- Seals a plastic cover to the upper arm of a robot, against oil mist and dust; it must survive the cover being taken off for service.
- Rim of the casting: flat, 9.5 wide. Its outer edge has radius 65 about one centre and 52 about another 200 away, joined by tangents.
- The cover's wall is 2.5 thick and follows that edge. At each screw it thickens into a solid boss, which reaches 6 from the screw's centre and runs out to the edge.
- Six screws stand 4.7 inside the edge: at left, right and top of the large end, and at left, right and bottom of the small end.
- A foot 6.5 across under each screw holds the cover 0.7 off the rim.
- Two per robot, 800 a year.

A gap held at 0.7 suits soft foam 1 mm thick, which is then squeezed by 30%. It needs little force, so the plastic cover does not bow between its screws. A steel-rule die cuts the frame from sheet in one stroke.

The frame begins 0.3 inside the edge, so that it does not show, and is 5.7 wide. That covers the cover's wall with room for misplacement.

At the screws the foam must not lie under the feet, or they would no longer set the gap. It passes round the inner side of each foot with 0.2 of play, which also keeps the screw holes outside the seal. The web there is 2.8 wide. Only about 1.3 of it bears on the rim and the rest overhangs, so these six places are the narrowest of the seal. The notches also locate the gasket while the cover goes on.

The model, in CadQuery:

```python
"""Arm gasket, flat on z = 0. The large end is at the top (+y); the origin lies 215 below the centre of the small end."""

import math
import cadquery as cq

ARM_LENGTH = 415
GASKET_T = 1
FOOT_D = {3: 5.4, 4: 6.5}
J3_CENTRES = 200
FORK_LOW_R = 52
FORK_TOP_R = 65
J3_MOTOR_Z = ARM_LENGTH - J3_CENTRES


def outline(circles, inset=0.0):
    """A plate bounded by arcs on two circles (x, y, r), the lower one first, and the tangents between them."""
    (x0, y0, r0), (x1, y1, r1) = circles
    turn = math.degrees(math.asin((r0 - r1) / (y1 - y0)))
    r0, r1 = r0 - inset, r1 - inset
    start = polar(r0, turn, x0, y0)
    return (
        cq.Workplane("XY")
        .moveTo(*start)
        .lineTo(*polar(r1, turn, x1, y1))
        .threePointArc((x1, y1 + r1), polar(r1, 180 - turn, x1, y1))
        .lineTo(*polar(r0, 180 - turn, x0, y0))
        .threePointArc((x0, y0 - r0), start)
        .close()
        .extrude(thickness)
    )


def polar(r, angle, x=0, y=0):
    return x + r * math.cos(math.radians(angle)), y + r * math.sin(math.radians(angle))


FORK = [(0, J3_MOTOR_Z, FORK_LOW_R), (0, ARM_LENGTH, FORK_TOP_R)]
ARM_SCREWS = [(*polar(r - 4.7, angle, 0, z), angle) for z, r, angles in ((ARM_LENGTH, FORK_TOP_R, (0, 90, 180)), (J3_MOTOR_Z, FORK_LOW_R, (180, 270, 0))) for angle in angles]


def notches(screws, r):
    """Slots of radius r that run 14 outwards from each screw."""
    slots = cq.Workplane("XY")
    for x, y, angle in screws:
        slots = slots.pushPoints([polar(14 / 2, angle, x, y)]).slot2D(14 + 2 * r, 2 * r, angle)
    return slots.extrude(thickness)


circles = FORK
width = 6
screws = ARM_SCREWS
foot_d = FOOT_D[4]
thickness = GASKET_T
web = 3

opening = outline(circles, width).cut(notches(screws, foot_d / 2 + web))

result = (
    outline(circles, 0.3)
    .cut(opening)
    .cut(notches(screws, foot_d / 2 + 0.2))
)
```
